- One of two landing skids under a 138 g toy quadcopter; 200,000 a year.
- Origin: body centre at floor level, x forward, y to the left.
- Body underside at height 50. On the left it offers 2.2 mm peg holes at (±27.8, 31) and pilots for 1.4 mm screws at (±33.4, 32.4). The right side has the same pattern, turned half round.
- A camera 26 mm wide hangs in the middle, down to height 30.6, and must never touch the ground.
- Load: landings, and falls from 1 m onto carpet, often on one corner.
- Customers replace it at home with a small screwdriver.
- Tooling has to stay simple.

A skid that breaks means a complaint, so it should bend: polypropylene, moulded in one piece.

Two legs join a ground bar of 4.4 x 3.2 mm, 64 mm long. The legs lean outward on the way down, which puts the bar 43 mm from the middle, 12 mm outside the pegs, and makes the craft harder to tip. Each leg is an oval a little over 2 mm thick for most of its height. It is widest at the top, where a blow on the bar bends it most, and tapers toward the foot.

At the top, a 2 mm peg places each leg, and a lug 2.2 mm thick takes one screw from below. Front and rear legs mirror each other, so the same piece turned half round fits the other side, and one mould is enough.

The mould opens sideways; its one slide forms the pegs and screw holes.

The part in FreeCAD (millimetres):

```python
"""Skid."""

import math

import FreeCAD as App
import Part
from FreeCAD import Vector

PLAY = 0.1
LEAD_IN = 0.3  # chamfer on the pegs' tips
CLEAR_D = 1.6
BELLY = 50
PEG_D, PEG_L = 2.2, 3.5
LEG_ROWS = [(0.3, 30.4, 32.9, 2), (3.2, 29.8, 34.6, 3.9), (10, 31.7, 35.8, 3.5), (20, 32.2, 36.5, 3.3), (30, 31.3, 37, 3.2), (38, 29, 37.2, 3.2), (44, 25.8, 37.1, 3.2), (BELLY, 22, 36.8, 3.4)]
LEG_OFFSET, LEG_LEAN = 11.2, 0.16  # a leg's middle plane is y = x + offset - lean z
BAR_W, BAR_H, BAR_HALF = 4.4, 3.2, 32.2
SKID_PEG_X, SKID_SCREW, LUG_D, LUG_T = 27.8, (33.4, 32.4), 5, 2.2


def peg(x, y, root, tip, d):
    """A post with a lead-in at its tip."""
    neck = tip - LEAD_IN
    post = Part.makeCylinder(d / 2, neck - root, Vector(x, y, root))
    return post.fuse(Part.makeCone(d / 2, d / 2 - LEAD_IN, LEAD_IN, Vector(x, y, neck)))


def row_at(rows, x):
    """The row at x, on curves that pass through the given rows and never overshoot them."""
    rates = [[(v - u) / (b[0] - a[0]) for u, v in zip(a, b)] for a, b in zip(rows, rows[1:])]
    slopes = [rates[0], *([2 * p * q / (p + q) if p * q > 0 else 0 for p, q in zip(a, b)] for a, b in zip(rates, rates[1:])), rates[-1]]
    k = min(max(sum(r[0] <= x for r in rows), 1), len(rows) - 1) - 1
    h = rows[k + 1][0] - rows[k][0]
    t = (x - rows[k][0]) / h
    return [(1 + 2 * t) * (1 - t) ** 2 * a + t * (1 - t) ** 2 * h * p + t * t * (3 - 2 * t) * b + t * t * (t - 1) * h * q
            for a, b, p, q in zip(rows[k], rows[k + 1], slopes[k], slopes[k + 1])]


def even(rows, count):
    first, last = rows[0][0], rows[-1][0]
    return [row_at(rows, first + (last - first) * k / (count - 1)) for k in range(count)]


def leg_y(x, z):
    return x + LEG_OFFSET - LEG_LEAN * z


SKID_PEG = (SKID_PEG_X, leg_y(SKID_PEG_X, BELLY))


def leg_section(z, inner, outer, thick):
    """An oval that stands slantwise, at 45 degrees to the bar."""
    oval = [((inner + outer) / 2 + (outer - inner) / 2 * math.cos(a), thick / 2 * math.sin(a)) for a in (math.pi * (k + 1.5) / 6 for k in range(12))]
    curve = Part.BSplineCurve()
    curve.interpolate(Points=[Vector(x, leg_y(x, z) + y, z) for x, y in oval], PeriodicFlag=True, Parameters=[float(k) for k in range(13)])
    return Part.Wire([curve.toShape()])


BAR_Y = leg_y(BAR_HALF, BAR_H / 2)


def make_skid():
    """The left skid; turned half round it is the right one."""
    leg = Part.makeLoft([leg_section(*row) for row in even(LEG_ROWS, 24)], True, False, False, 8)

    # Peg and screw lug
    skid_peg = peg(*SKID_PEG, BELLY - 1, BELLY + PEG_L, PEG_D - 2 * PLAY)
    x, y = SKID_SCREW
    r = LUG_D / 2
    left, right = Vector(x - r, y, BELLY), Vector(x + r, y, BELLY)
    far_right, far_left = [Vector(x + s * (r + 0.1), leg_y(x + s * (r + 0.1), BELLY), BELLY) for s in (1, -1)]
    outline = Part.Wire([
        Part.Arc(left, Vector(x, y - r, BELLY), right).toShape(),
        Part.LineSegment(right, far_right).toShape(),
        Part.LineSegment(far_right, far_left).toShape(),
        Part.LineSegment(far_left, left).toShape(),
    ])
    lug = Part.Face(outline).extrude(Vector(0, 0, -LUG_T))
    side = leg.fuse(skid_peg).fuse(lug)
    side = side.cut(Part.makeCylinder(CLEAR_D / 2, LUG_T, Vector(x, y, BELLY - LUG_T)))

    # Half of the bar
    ellipse = Part.Ellipse(Vector(0, BAR_Y + BAR_W / 2, BAR_H / 2), Vector(0, BAR_Y, BAR_H), Vector(0, BAR_Y, BAR_H / 2))
    bar = Part.Face(Part.Wire([ellipse.toShape()])).extrude(Vector(BAR_HALF, 0, 0))
    side = side.fuse(bar).removeSplitter()

    return side.fuse(side.mirror(Vector(0, 0, 0), Vector(1, 0, 0))).removeSplitter()


result = make_skid()
Part.show(result)
```
